Design the turning tube that carries an evaporating flask and leads its vapour to the condenser. It works under full vacuum, with hot acetone, ethanol or water vapour, and is taken out often.

All positions are from the plane of three 7 mm locking balls, plus toward the flask. The balls, 120° apart, close to a centre radius of 13 mm; they must hold the tube and turn it, and the user shouldn't have to hunt for the right angle. Two sleeves of 21.76 mm bore support it, at -109 to -101 and at +21 to +29 mm. The front sleeve ends in a 30° cone that stops the tube, starting from 21.6 mm diameter at +30.5. A lip seal runs at -120 to -117 mm. The flask's NS 29/32 socket has its mouth at +42. A 6 mm feed tube passes through. The flask loads it with 30 N across the axis at +166 mm, when the tube is set level. The condenser's centreline is at -216 mm. 3,000 a year.

Borosilicate glass stands the solvents and the heat, and takes a ground joint. The tube is tooled on a glass lathe from heavy tube, annealed, and ground to 21.6 mm for the sleeves; the seal's track is polished.

The worst bending is at the shoulder: 30 x 135 = 4,050 N mm. With a 16.6 mm bore the wall is 2.5 mm and the stress 6.3 MPa, under the usual 7 MPa.

Six dents, 1.35 mm deep, take the three balls, so the tube locks at every 60°. They are pressed in hot, and the bore narrows there to about 13.7 mm, which keeps some 2.6 mm of glass under each dent and still passes the feed tube.

A 30° shoulder meets the front sleeve's cone and leads up to the NS 29/32 cone. The other end runs on to -168 mm, well past the seal, and is tapered so that it enters the lip without cutting it.

The model, in FreeCAD:

```python
"""Vapour tube. The lock's balls sit in three of its dents, and both hold and turn it.

z points toward the flask; the plane of the balls, the brief's zero, is at z = 56.
"""

import math

import FreeCAD as App
import Part
from FreeCAD import Vector

BALL_Z = 56
BALL_D = 7
BALL_R = 13
NS_R, NS_L = 14.6, 32  # NS 29/32, taper 1:10
TUBE_R = 10.8
MOUTH_Z = 98


def polar(r, angle):
    return r * math.cos(math.radians(angle)), r * math.sin(math.radians(angle))


CONE_END, CONE_TIP = MOUTH_Z + NS_L, NS_R - NS_L / 20
SHOULDER, SHOULDER_Z = 30, 86.5
FLARE_Z = SHOULDER_Z + (NS_R - TUBE_R) / math.tan(math.radians(SHOULDER))
DENTS = [Vector(*polar(BALL_R + 0.05, a), BALL_Z) for a in range(0, 360, 60)]
VAPOUR_TUBE = dict(
    outer=[(TUBE_R - 0.7, -112), (TUBE_R, -109), (TUBE_R, SHOULDER_Z, 4), (NS_R, FLARE_Z, 3), (NS_R, MOUTH_Z), (CONE_TIP, CONE_END)],
    inner=[(8.3, -113), (8.3, BALL_Z - 10), (6.7, BALL_Z, 12), (8.3, BALL_Z + 10), (8.3, SHOULDER_Z + 0.7, 6), (12, FLARE_Z + 0.7, 3), (10.4, CONE_END + 1)])


def outline(points):
    """A face through points (r, z) in the XZ plane; (r, z, radius) rounds a corner, but not the first or last."""
    corners = [Vector(p[0], 0, p[1]) for p in points]
    edges = []
    start = corners[0]
    for i in range(1, len(points)):
        corner = corners[i]
        if len(points[i]) == 3:
            radius = points[i][2]
            back = (corners[i - 1] - corner).normalize()
            ahead = (corners[i + 1] - corner).normalize()
            half = back.getAngle(ahead) / 2
            arc_start = corner + back * (radius / math.tan(half))
            arc_middle = corner + (back + ahead).normalize() * (radius / math.sin(half) - radius)
            arc_end = corner + ahead * (radius / math.tan(half))
            edges.append(Part.LineSegment(start, arc_start).toShape())
            edges.append(Part.Arc(arc_start, arc_middle, arc_end).toShape())
            start = arc_end
        else:
            edges.append(Part.LineSegment(start, corner).toShape())
            start = corner
    edges.append(Part.LineSegment(start, corners[0]).toShape())
    return Part.Face(Part.Wire(edges))


def turned(points):
    """The solid of an open profile (r, z) about z, closed along the axis."""
    points = [(0, points[0][1]), *points, (0, points[-1][1])]
    return outline(points).revolve(Vector(0, 0, 0), Vector(0, 0, 1), 360)


def glassware(outer, inner):
    return turned(outer).cut(turned(inner))


tube = glassware(**VAPOUR_TUBE)
for dent in DENTS:
    tube = tube.cut(Part.makeSphere(BALL_D / 2 + 0.1, dent))

result = tube
Part.show(result)
```
